Job: join a lift's belt to the left ends of its two cross rods. Build rate: 1,500 a year.

Datum: the lower rod's axis and the belt's middle plane; v rearward, u up the track, x toward the machine's middle.

- Rods of 6.95 mm, tapped M4, arrive at u = 0 and 45 and end at x = 5.
- The belt is 10 mm wide and runs along u. Its back is at v = 31.2, its teeth face rearward, and it is 1.5 mm thick without them. It pulls with up to 145 N. Its pulleys, up to 36 mm across, turn at v = 48, u = 15 and 295.
- A toothed plate, 22 × 30 × 5 mm, clamps it at u = 46, with M3 screws 16 mm apart across the belt.
- Rubber stops, 15 mm across and centred on v = 3, have their near faces at u = −14.5 and 283. Travel is 220 mm, and 2 mm more at each end.
- A wall sensor needs a magnet, 6 mm across and 3 thick, facing forward from v = −9 at u = 29, x = 6.5.
- Room: x from −15 to 12.5, including screw heads.

The belt pulls 32 mm behind the rods, so the block must resist tipping: 145 × 32 / 45 = 103 N at each rod. A solid block milled from 6061 aluminium does this lightly and holds the holes in line.

It is 22 mm thick, as wide as the clamp plate. Its side view is narrow at the foot, 18 mm, to clear the lower pulley, and widens to reach the belt at the top. It spans u = −12.5 to 61, which leaves the 2 mm of overrun to each stop.

The rods enter sockets 7 mm wide and 6 mm deep in the inner face. Plain 4.5 mm holes go on through, and the M4 heads bear on the flat outer face.

The belt lies in a bed 10.5 mm wide and 1.3 mm deep. That is 0.2 mm less than the belt's thickness, so the plate squeezes it. Two M3 threads, 8 mm deep, flank the bed.

A pocket of 6.1 mm, 3 mm deep, takes the magnet flush with the front.

The part in FreeCAD (millimetres):

```python
"""Left carriage, drawn on its side: the program's x, y and z are the brief's v, u and x."""

import math
import FreeCAD as App
import Part
from FreeCAD import Vector

SIDES = (-1, 1)  # left, right
CLEAR = {3: 3.4, 4: 4.5, 5: 5.5, 6: 6.6}  # clearance holes
PITCH = {3: 0.5, 4: 0.7, 5: 0.8, 6: 1}  # metric coarse threads
FAR = 600  # length of cutting tools that only have to reach past a piece


def cos(degrees):
    return math.cos(math.radians(degrees))


def tan(degrees):
    return math.tan(math.radians(degrees))


X = Vector(1, 0, 0)
Z = Vector(0, 0, 1)
ROD_GAP = 45
JOURNAL_D = 7
ROD_SOCKET = 6
CARRIAGE_W = 22
CARRIAGE_NOSE = 9
CARRIAGE_HEEL = -12.5
CARRIAGE_R = 3
CARRIAGE_MAGNET_D, MAGNET_H, CARRIAGE_MAGNET_U, CARRIAGE_MAGNET_X = 6, 3, 29, 6.5
CLAMP_U = 46
CLAMP_L = 30
CLAMP_SCREW_X = 8
CLAMP_THREAD_L = 8
CLAMP_SQUEEZE = 0.2
CARRIAGE_TOP = CLAMP_U + CLAMP_L / 2
BELT_PITCH = 5
BELT_BACK = 0.9
BELT_LAND = 0.6
BELT_W = 10
PULLEY_TEETH = 20
PULLEY_R = PULLEY_TEETH * BELT_PITCH / (2 * math.pi)
SHAFT = (48, 15)  # v, u
BELT_V = SHAFT[0] - PULLEY_R - BELT_BACK  # the back of the belt's front run
CHANNEL_W, CHANNEL_DEPTH = BELT_W + 0.5, BELT_BACK + BELT_LAND - CLAMP_SQUEEZE  # the belt's bed in the carriage
CLAMP_V = BELT_V + CHANNEL_DEPTH


def rounded(points):
    """A closed wire through convex corners (a, b, radius) that run anticlockwise."""
    spots = [Vector(a, b, 0) for a, b, radius in points]
    count, path = len(spots), []
    for k, (spot, point) in enumerate(zip(spots, points)):
        into = (spot - spots[k - 1]).normalize()
        out = (spots[(k + 1) % count] - spot).normalize()
        turn = math.degrees(into.getAngle(out))
        left = (out - into).normalize()
        radius = point[2]
        reach = radius * tan(turn / 2)
        path.append((spot - into * reach, spot + left * (radius * (1 / cos(turn / 2) - 1)), spot + out * reach))
    edges = []
    for k, corner in enumerate(path):
        edges.append(Part.Arc(*corner).toShape())
        edges.append(Part.LineSegment(corner[-1], path[(k + 1) % count][0]).toShape())
    return Part.Wire(edges)


def outline(points):
    """The face inside corners that run anticlockwise."""
    return Part.Face(rounded(points))


def tapped_hole(d, length, point, way):
    """A blind thread from point along way, with the drilled hole under it."""
    thread = Part.makeCylinder(d / 2, length, point, way)
    return thread.fuse(Part.makeCylinder((d - PITCH[d]) / 2, length + 3 * PITCH[d], point, way))


CARRIAGE_OUTLINE = [(-CARRIAGE_NOSE, CARRIAGE_HEEL, CARRIAGE_R), (CARRIAGE_NOSE, CARRIAGE_HEEL, CARRIAGE_R), (CLAMP_V, CARRIAGE_TOP - CLAMP_L, CARRIAGE_R),
                    (CLAMP_V, CARRIAGE_TOP, 1), (-CARRIAGE_NOSE, CARRIAGE_TOP, CARRIAGE_R)]
side = -1

block = outline(CARRIAGE_OUTLINE).extrude(Z * CARRIAGE_W)
block.translate(Z * (-CARRIAGE_W / 2))
block = block.cut(Part.makeBox(2 * CHANNEL_DEPTH, FAR, CHANNEL_W, Vector(BELT_V, -FAR / 2, -CHANNEL_W / 2)))
for u in (0, ROD_GAP):
    mouth = Vector(0, u, -side * CARRIAGE_W / 2)
    block = block.cut(Part.makeCylinder(JOURNAL_D / 2, ROD_SOCKET, mouth, Z * side))
    block = block.cut(Part.makeCylinder(CLEAR[4] / 2, CARRIAGE_W, mouth, Z * side))
for way in SIDES:
    block = block.cut(tapped_hole(3, CLAMP_THREAD_L, Vector(CLAMP_V, CLAMP_U, way * CLAMP_SCREW_X), X * -1))
if side < 0:
    block = block.cut(Part.makeCylinder(CARRIAGE_MAGNET_D / 2 + 0.05, MAGNET_H,
                                        Vector(-CARRIAGE_NOSE, CARRIAGE_MAGNET_U, CARRIAGE_MAGNET_X), X))

result = block.removeSplitter()
Part.show(result)
```
